A loudspeaker hangs between a drone's two legs from a cross bar. The crew takes it off often, bar and all. Positions count from the bar's middle.

- Each end lies in a fork on a leg, between level cheeks 12.2 mm apart. An upright M4 thumb screw passes through it 121.5 mm from the middle. The fork is closed 8.3 mm beyond the screw.
- The loudspeaker's stirrup, a flat strip 20 mm wide, bears on the bar's rear face and is held by M4 screws 30 mm either side of the middle.
- The loudspeaker weighs 0.9 kg, with its centre of mass up to 150 mm behind the bar. Landings reach 3 g, so allow 27 N there, without help from other supports.
- Screws are tightened by hand hundreds of times.
- Outdoor use; 4,000 a year.

The load hangs behind the bar, so twist matters as much as bending, and a closed section resists both. The forks also need flat faces to stop the bar from turning. Square tube of 12 x 12 x 1 mm in 6063-T6 does all this as stock, sawn to 259 mm, drilled and anodised.

Bending is 13.5 N x 91.5 mm = 1.2 N m. On 135 mm³, with the corners rounded, that gives 9 MPa. The twist is 27 N x 150 mm = 4 N m, half to each end, and makes about 8.5 MPa. The tube weighs about 29 g.

A 1 mm wall would cave in under screws tightened so often. At each of the four screws, one wall is therefore drilled 6.1 mm for a spacer sleeve and the opposite wall only 4.5 mm, so the sleeve stands on it and takes the clamping force. The end holes run upright and the inner pair front to back. Each end reaches 8 mm past its screw, just short of the fork's closed side.

CAD program (OpenSCAD, mm):

```openscad
// Horn bar.

$fn = 96;

CLEAR_4 = 4.5;
LEG_X = 100;
LEG_LEAN = 20;
LEG_E = -11;
LEG_D = 25;
RING_S = 221;
RING_W = 10;
BAR = 12;
BAR_WALL = 1;
BAR_END = 8;
BAR_SLEEVE = 6;
LEG_CLIP = [LEG_D, 42, 6, 40, LEG_LEAN];
CLIP_S = RING_S - RING_W / 2;
BAR_ON_LEG_X = LEG_X + LEG_E * cos(LEG_LEAN) - (LEG_CLIP[2] - CLIP_S) * sin(LEG_LEAN);
HORN_BAR_X = BAR_ON_LEG_X - LEG_CLIP[3];
STIRRUP_SCREWS = [-30, 30];

HOLE_DEPTH = 3;
eps = 0.3;

module panel(w, h, r) {
    offset(r = r) square([w - 2 * r, h - 2 * r], center = true);
}

// A sleeve's hole through the upper wall and its screw's through the lower one.
module sleeve_holes() {
    translate([0, 0, BAR / 2 - HOLE_DEPTH])
        cylinder(d = BAR_SLEEVE + 0.1, h = HOLE_DEPTH + eps);
    translate([0, 0, -BAR / 2 - eps])
        cylinder(d = CLEAR_4, h = HOLE_DEPTH + eps);
}

difference() {
    rotate([90, 0, 90])
        linear_extrude(height = 2 * (HORN_BAR_X + BAR_END), center = true)
            difference() {
                panel(BAR, BAR, 2);
                panel(BAR - 2 * BAR_WALL, BAR - 2 * BAR_WALL, 2 - BAR_WALL);
            }

    for (x = [-HORN_BAR_X, HORN_BAR_X])
        translate([x, 0, 0]) sleeve_holes();

    for (x = STIRRUP_SCREWS)
        translate([x, 0, 0]) rotate([90, 0, 0]) sleeve_holes();
}
```
